At the drive end of a belt conveyor, fingers must not get in beside the drum. We need the left-hand cap that closes this corner. Datums: drum's axis, side profile's outer face, its underside.

- **Profile:** it ends at the axis and is 119 mm high. Its sole is 22 mm wide and 12 mm high, with screw holes for M4 from below, 11 mm in, 14 and 38 mm behind the axis. Above it is a 3 mm web.
- **Drum:** 80 mm, axis 79 mm up, end face 11 mm in. The gap at that face may be 5 mm at most.
- **Belt:** 2 mm thick, edge 15 mm in; its lower run passes 37 mm up.
- **Shaft:** 25 mm, passing out through the joint between cap and profile.
- **Bearing holder:** it lies on the outer face's plane, up to 42 mm ahead of the axis.

The cap comes off for belt changes. Warm, dusty air. 80 a year.

A curved guard with a solid foot suits a casting, and 80 a year would not pay for a die-casting tool. So it is sand-cast in A356, with 1.5° of draft, and powder coated.

The cheek is 8 mm thick, and its inner face leaves 2 mm to the drum's end and 6 mm to the belt's edge. Its nose reaches 85 mm ahead of the axis, well past the belt at 42 mm, and is rounded 22 mm above and 72 mm below. The outer side is flat, so that the bearing holder can lie over it. It is set 1 mm inward of the holder's plane: in that plane it would have no gap, and a raw casting with its powder coat can stand proud there and jam under the holder. A half-round notch of 32 mm lets the shaft through.

A tongue 75 mm long reaches into the profile and holds the cap. Its top is 32 mm up, 5 mm under the belt. Only the rebate beneath it is milled, to sit on the sole and against the sole's end. Above, the raw casting stays 1 mm off the profile's end, and 0.76 mm off the web's inner edge, where it comes closest, so it can't upset that seat. Two M4 threads, 11 mm deep, take the screws.

CAD program (OpenSCAD, mm):

```openscad
// Drive cap left.

$fn = 96;

DRAFT = 1.5;
CAST_R = 3;
CAP_L = 85;
BELT_TOP = 810;
BELT_T = 2;
CAP_T = 9;  // the cheek's inner face, from the side profile's outer face
CAP_SET_BACK = 1;  // the cheek's outer face, clear of the bearing holder
CAP_TOP_R = 22;
CAP_LOW_R = 72;
CAP_EDGE_R = 4;
CAP_PARTING = 5;
CAP_JOINT = 1;
TONGUE_U = 30;
TONGUE_V = 32;
TONGUE_L = 75;
REBATE_R = 4.5;
DRUM_D = 80;
DRUM_Z = BELT_TOP - BELT_T - DRUM_D / 2;
PROFILE_H = 119;
PROFILE_Z = 689;
SOLE_W = 22;
SOLE_H = 12;
SOLE_SLOT_U = SOLE_W / 2;
DRUM_V = DRUM_Z - PROFILE_Z;
CAP_SCREW_YS = [14, 38];
CAP_THREAD_L = 11;
SHAFT_NOTCH_D = 32;
PITCH = 0.7;  // M4
RUN_OUT = 3;

eps = 0.01;
slope = tan(DRAFT);
root = CAP_LOW_R - CAP_L;
wall = SOLE_W + REBATE_R;

// Places children drawn in (y, z) and rising along x.
module along_x() {
    rotate([90, 0, 90]) children();
}

// A quarter turn of the cheek's rim, from the angle on: drafted both ways from the parting, with its outer edge rounded.
module cheek_corner(r, from) {
    inset = CAP_EDGE_R / cos(DRAFT) + (CAP_PARTING - CAP_SET_BACK - CAP_EDGE_R) * slope;
    steps = 24;
    rotate([0, 0, from])
        rotate_extrude(angle = 90, $fn = 240)
            polygon([
                [0, CAP_SET_BACK],
                for (i = [0:steps])
                    let (a = -90 + i * (90 - DRAFT) / steps)
                        [r - inset + CAP_EDGE_R * cos(a), CAP_SET_BACK + CAP_EDGE_R + CAP_EDGE_R * sin(a)],
                [r, CAP_PARTING],
                [r - (CAP_T - CAP_PARTING) * slope, CAP_T],
                [0, CAP_T]
            ]);
}

// The nose points to -y; its rear runs on past the joint.
module nose() {
    rear = 10;
    along_x() hull() {
        for (u = [CAP_TOP_R - CAP_L, rear])
            translate([u, PROFILE_H - CAP_TOP_R]) cheek_corner(CAP_TOP_R, 90);
        translate([root, CAP_LOW_R]) cheek_corner(CAP_LOW_R, 180);
        translate([rear, CAP_TOP_R]) cheek_corner(CAP_TOP_R, 180);
    }
}

// Everything behind the drafted joint face.
module joint_cut() {
    reach = 10;
    translate([0, 0, -1])
        linear_extrude(PROFILE_H + 2)
            polygon([
                [CAP_PARTING - reach, -CAP_JOINT - reach * slope],
                [CAP_PARTING, -CAP_JOINT],
                [CAP_PARTING + reach, -CAP_JOINT - reach * slope],
                [CAP_PARTING + reach, 50],
                [CAP_PARTING - reach, 50]
            ]);
}

// round the drum's shaft
module shaft_notch() {
    r = SHAFT_NOTCH_D / 2;
    along_x() translate([0, DRUM_V]) {
        translate([0, 0, -1])
            cylinder(h = CAP_PARTING + 1, r1 = r + (CAP_PARTING + 1) * slope, r2 = r);
        translate([0, 0, CAP_PARTING])
            cylinder(h = CAP_T - CAP_PARTING + 1, r1 = r, r2 = r + (CAP_T - CAP_PARTING + 1) * slope);
    }
}

// The tongue reaches into the profile, under the belt's lower run.
module tongue() {
    h = TONGUE_U - CAP_PARTING;
    along_x() hull()
        for (u = [root, TONGUE_L - CAST_R], v = [CAST_R, TONGUE_V - CAST_R])
            translate([u, v, CAP_PARTING])
                cylinder(h = h, r1 = CAST_R, r2 = CAST_R - h * slope);
}

// Fillet between the cheek's inner face and the top of the tongue.
module tongue_fillet() {
    u = CAP_T + CAST_R;
    v = TONGUE_V - (u - CAP_PARTING) * slope + CAST_R / cos(DRAFT);
    rotate([90, 0, 0])
        linear_extrude(-root + CAST_R)
            difference() {
                translate([CAP_T - 1, TONGUE_V - 2]) square([CAST_R + 1, v - TONGUE_V + 2]);
                translate([u, v]) circle(CAST_R);
            }
}

// Clears the tongue's root beside the cheek.
module root_cut() {
    rise = (-CAST_R - root - CAST_R) / (TONGUE_U - CAP_T);
    far = 10;
    translate([0, 0, -1])
        linear_extrude(TONGUE_V + CAST_R + 2)
            hull() {
                translate([CAP_T + CAST_R, root + CAST_R + CAST_R * rise - CAST_R * sqrt(1 + rise * rise)])
                    circle(CAST_R);
                polygon([
                    [CAP_T, root - far],
                    [TONGUE_U + far, root - far],
                    [TONGUE_U + far, -CAST_R + far * rise]
                ]);
            }
}

// Fillet between the joint face and the top of the tongue.
module joint_fillet() {
    h = CAP_T - CAP_PARTING;
    along_x() difference() {
        translate([-CAP_JOINT - 2, TONGUE_V - 2, CAP_PARTING])
            cube([CAST_R + 2, CAST_R + 2, h]);
        translate([CAST_R - CAP_JOINT, TONGUE_V + CAST_R, CAP_PARTING - 1])
            cylinder(h = h + 2, r1 = CAST_R - slope, r2 = CAST_R + (h + 1) * slope);
    }
}

module cove() {
    steps = 24;
    translate([0, 0, CAP_EDGE_R])
        linear_extrude(TONGUE_V - CAP_EDGE_R - CAP_JOINT)
            polygon([
                for (i = [0:steps])
                    let (a = -90 + 90 * i / steps)
                        [CAP_PARTING - CAST_R + CAST_R * cos(a), CAST_R - CAP_JOINT + CAST_R * sin(a)],
                [CAP_PARTING, CAST_R],
                [CAP_T, 0],
                [CAP_PARTING, root / 2]
            ]);
}

module cap_casting() {
    difference() {
        nose();
        joint_cut();
        shaft_notch();
    }
    difference() {
        union() {
            tongue();
            difference() {
                tongue_fillet();
                joint_cut();
            }
        }
        root_cut();
    }
    joint_fillet();
    cove();
}

// Room for the sole, with a rounded corner.
module sole_cut() {
    translate([0, 0, -1])
        linear_extrude(SOLE_H + 1)
            hull() {
                square([1, TONGUE_L + 1]);
                translate([wall - REBATE_R, REBATE_R]) circle(REBATE_R);
                translate([0, TONGUE_L]) square([wall, 1]);
            }
}

// A blind thread with its core hole, going up.
module tapped_hole(d, depth) {
    translate([0, 0, -eps]) {
        cylinder(h = depth + eps, d = d);
        cylinder(h = depth + RUN_OUT * PITCH + eps, d = d - PITCH);
    }
}

difference() {
    cap_casting();
    sole_cut();
    for (y = CAP_SCREW_YS)
        translate([SOLE_SLOT_U, y, SOLE_H]) tapped_hole(4, CAP_THREAD_L);
}
```
